- The lower half of a sleeve that joins two steel trunking rails end to end and bonds them to earth.
- Datum: the joint's middle and the rails' axis; z up.
- Rails: 46 mm square, pushed in from both ends to 4.5 mm from the middle.
- The upper half comes down to z = 13 and must be free to close on the rails.
- M6 bolts pass down through both halves and the rails at ±51.5 mm, each pulling 5 kN. A steel spacer round each bolt, inside the rail, keeps the rail from being crushed. They are tightened from above with one spanner.
- A plastic block is lowered in at the middle. It has a lug on each side, 3.8 mm wide and 8.2 mm high, centred at z = 2.5 and 51 mm over both. These pass on a 150 N push.
- The whole joint must stay within 60 mm wide and 70 mm high.
- Indoors, visible from below.
- 10,000 a year.

It clamps, guides and conducts, so it is steel: 1.5 mm galvanised sheet, blanked, pressed and pierced, and painted outside only. I draw it ribs up, as it lies in the press.

Inside it is 48 mm wide, 1 mm more than the rail on each side, and 51 mm outside. It is 206 mm long. The last 2 mm of each mouth is coined open at 13° to catch the rail. The walls stop at z = 11, 2 mm short of the upper half, so the bolts clamp the rails and not the sleeve's own edges.

Three ribs in line stiffen the floor. They are 5 mm high at the joint's middle, 2.4 mm just beyond the bolts, and run out to nothing 89 mm from the middle. Their walls lean 35° from upright so that the sheet can be drawn, and flats between them take the bolts. The 8.7 mm holes there are for press-in nuts, so one spanner is enough.

One wall has a 4 × 9 mm window for the block's lug. The other has a notch of the same width, open at the edge, so the block can be lowered in and slid sideways into the window.

The part in FreeCAD (millimetres):

```python
"""Sleeve channel. Drawn with its ribs up, as it is pressed."""

import FreeCAD as App
import Part
from FreeCAD import Vector
from math import cos, radians, sqrt, tan

RAIL = 46
PILOT_D = 2
RAIL_HOLE_X = 47
SLEEVE_L, SLEEVE_W, SLEEVE_T, SLEEVE_R = 206, 51, 1.5, 2
CHANNEL_EDGE_Z = 11
RIB_W, RIB_H, RIB_END, RIB_SLOPE, RIB_R, RIB_CORNER = 27, 5, 89, 35, 1.5, 7
BOLT_FLAT = 18
CLINCH_D = 8.7
WINDOW_W, WINDOW_H, WINDOW_Z = 4, 9, 2.5
SLEEVE_LEAD, SLEEVE_LEAD_ANGLE = 2, 13  # coined inside both mouths
BLOCK_FLANGE_X = 1.4
GASKET_FITTED = 3.1
CASING_X = BLOCK_FLANGE_X + GASKET_FITTED
BOLT_X = CASING_X + RAIL_HOLE_X


def rib_outline(x, z, length, spread):
    """A rib's rounded rectangle at height z, grown by spread all round."""
    a, b, r = length / 2 + spread, RIB_W / 2 + spread, RIB_CORNER + spread
    up = Vector(0, 0, 1)
    return Part.Wire([
        Part.makeLine(Vector(x - a + r, -b, z), Vector(x + a - r, -b, z)),
        Part.makeCircle(r, Vector(x + a - r, -b + r, z), up, 270, 360),
        Part.makeLine(Vector(x + a, -b + r, z), Vector(x + a, b - r, z)),
        Part.makeCircle(r, Vector(x + a - r, b - r, z), up, 0, 90),
        Part.makeLine(Vector(x + a - r, b, z), Vector(x - a + r, b, z)),
        Part.makeCircle(r, Vector(x - a + r, b - r, z), up, 90, 180),
        Part.makeLine(Vector(x - a, b - r, z), Vector(x - a, -b + r, z)),
        Part.makeCircle(r, Vector(x - a + r, -b + r, z), up, 180, 270),
    ])


def sleeve_section(x, skin, spread=0):
    """The sleeve's cross-section at x, its two upper corners rounded."""
    w = SLEEVE_W / 2 - SLEEVE_T + skin + spread
    h = RAIL / 2 + skin + spread
    r = SLEEVE_R + skin + spread
    k = r * (1 - sqrt(0.5))
    return Part.Wire([
        Part.makeLine(Vector(x, -w, -h), Vector(x, w, -h)),
        Part.makeLine(Vector(x, w, -h), Vector(x, w, h - r)),
        Part.Arc(Vector(x, w, h - r), Vector(x, w - k, h - k), Vector(x, w - r, h)).toShape(),
        Part.makeLine(Vector(x, w - r, h), Vector(x, -w + r, h)),
        Part.Arc(Vector(x, -w + r, h), Vector(x, -w + k, h - k), Vector(x, -w, h - r)).toShape(),
        Part.makeLine(Vector(x, -w, h - r), Vector(x, -w, -h)),
    ])


def sleeve_form(skin):
    """The sleeve as a solid with ribs on top only: its inside at skin 0, its outside at one thickness."""
    top, slope = RAIL / 2 + skin, radians(RIB_SLOPE)
    arch = (RIB_END**2 + RIB_H**2) / (2 * RIB_H)
    foot = RAIL / 2 + SLEEVE_T - RIB_H
    spread = RIB_H * tan(slope) + (skin - SLEEVE_T) / cos(slope)
    length = 2 * BOLT_X - BOLT_FLAT
    outer = SLEEVE_L / 2 - RIB_CORNER - BOLT_X - BOLT_FLAT / 2
    outer_x = BOLT_X + (BOLT_FLAT + outer) / 2
    height = 2 * RIB_H + 0.5

    bow = Part.makeCylinder(
        arch + skin, SLEEVE_W, Vector(0, SLEEVE_W / 2, RAIL / 2 + RIB_H - arch), Vector(0, -1, 0)
    )
    ribs = []
    for x, rib_length in ((0, length), (-outer_x, outer), (outer_x, outer)):
        base = rib_outline(x, foot, rib_length, spread)
        tip = rib_outline(x, foot + height, rib_length, spread - height * tan(slope))
        rib = Part.makeLoft([base, tip], True, True).common(bow)
        crown = next(f for f in rib.Faces if type(f.Surface) is Part.Cylinder)
        ribs.append(rib.makeFillet(RIB_R + skin, crown.Edges))

    body = Part.Face(sleeve_section(-SLEEVE_L / 2, skin)).extrude(Vector(SLEEVE_L, 0, 0))
    form = body.multiFuse(ribs)
    roof = next(
        f for f in form.Faces if type(f.Surface) is Part.Plane and abs(f.CenterOfMass.z - top) < 1e-3
    )
    rib_feet = [
        e for e in roof.Edges
        if abs(e.CenterOfMass.x) < SLEEVE_L / 2 - 1 and abs(e.CenterOfMass.y) < RIB_W / 2 + 1
    ]
    form = form.makeFillet(RIB_R + SLEEVE_T - skin, rib_feet)
    if not skin:
        flare = SLEEVE_LEAD * tan(radians(SLEEVE_LEAD_ANGLE))
        lead = Part.makeLoft(
            [sleeve_section(SLEEVE_L / 2 - SLEEVE_LEAD, skin), sleeve_section(SLEEVE_L / 2, skin, flare)],
            True,
            True,
        )
        form = form.multiFuse([lead, lead.mirror(Vector(0, 0, 0), Vector(1, 0, 0))])
    return form


def sleeve_half(edge_z, hole_d):
    half = sleeve_form(SLEEVE_T).cut(sleeve_form(0))
    below = Part.makeBox(
        SLEEVE_L + 2, SLEEVE_W + 2, RAIL, Vector(-SLEEVE_L / 2 - 1, -SLEEVE_W / 2 - 1, edge_z - RAIL)
    )
    half = half.cut(below)
    for x in (-BOLT_X, BOLT_X):
        half = half.cut(Part.makeCylinder(hole_d / 2, RAIL, Vector(x, 0, 0)))
    return half.cut(Part.makeCylinder(PILOT_D / 2, RAIL))


def window(y, z, height):
    """A cutter along y with rounded corners, from its low corner's y and z."""
    box = Part.makeBox(WINDOW_W, SLEEVE_W, height, Vector(-WINDOW_W / 2, y, z))
    corners = [e for e in box.Edges if abs(e.Length - SLEEVE_W) < 1e-6]
    return box.makeFillet(SLEEVE_T / 2, corners)


channel = sleeve_half(-CHANNEL_EDGE_Z, CLINCH_D)
channel = channel.cut(window(0, -WINDOW_Z - WINDOW_H / 2, WINDOW_H))
# an open notch for the block's back lug
channel = channel.cut(window(-SLEEVE_W, -WINDOW_Z - 3 * WINDOW_H / 2, 2 * WINDOW_H))

result = channel
Part.show(result)
```
